Please design the plate at the foot of a gantry column. Take the column's axis as datum, with +y toward the opposite runway.

A welded hollow pyramid stands on the plate. Its inner outline is an eight-sided figure with corners at x = ±222 and ±272, y = −247, −197, 467 and 517. A welder must reach inside it from below.

The plate rests on four hollow levelling screws, M36 x 2, at x = ±285 and y = −270 and 540. Its underside is nominally 32 mm above the floor. Floor anchors pass through the screws.

The worst foot load is 14 kN, when the bridge runs into its end stop. The hall has coolant mist. We need 160 a year.

The four screws set the outline. I leave 35 mm around their centres, which gives 640 x 880 with corners of radius 35.

Each screw stands 61 mm outside the pyramid's nearest side, so the plate's corner bends there. The section along that side is about 220 wide. At 20 thick, 14,000 x 61 / (220 x 20² / 6) gives 58 N/mm², comfortable for S235. The same thickness gives the M36 x 2 thread ten turns, so no nut has to be welded on.

A 380 x 580 window lets the welder in. It leaves a ledge of at least 82 mm inside the pyramid's line. Its corners have a radius of 60.

The plate is laser cut. The feet are tapped after welding. It is too large to tumble, so its edges are broken 0.3 by hand before painting.

CAD program (CadQuery, mm):

```python
"""Base plate."""

import cadquery as cq

FEET = [(x, y) for x in (-285, 285) for y in (-270, 540)]  # +y is toward the other runway
BASE_RIM = 35
BASE_T = 20
BASE_WINDOW = (380, 580)  # lets the welder in
JACK_THREAD = 36
DRESSED = 0.3  # cut edges of pieces too large to tumble are broken so far with a hand tool, before coating

(x0, y0), (x1, y1) = FEET[0], FEET[-1]
middle = (0, (y0 + y1) / 2, 0)

window = (
    cq.Workplane("XY", origin=middle)
    .rect(*BASE_WINDOW)
    .extrude(BASE_T)
    .edges("|Z")
    .fillet(60)
)

result = (
    cq.Workplane("XY", origin=middle)
    .rect(x1 - x0 + 2 * BASE_RIM, y1 - y0 + 2 * BASE_RIM)
    .extrude(BASE_T)
    .edges("|Z")
    .fillet(BASE_RIM)
    .cut(window)
    .faces("|Z")
    .edges()
    .chamfer(DRESSED)
    .faces(">Z")
    .workplane(origin=(0, 0, BASE_T))
    .pushPoints(FEET)
    .hole(JACK_THREAD)
)
```
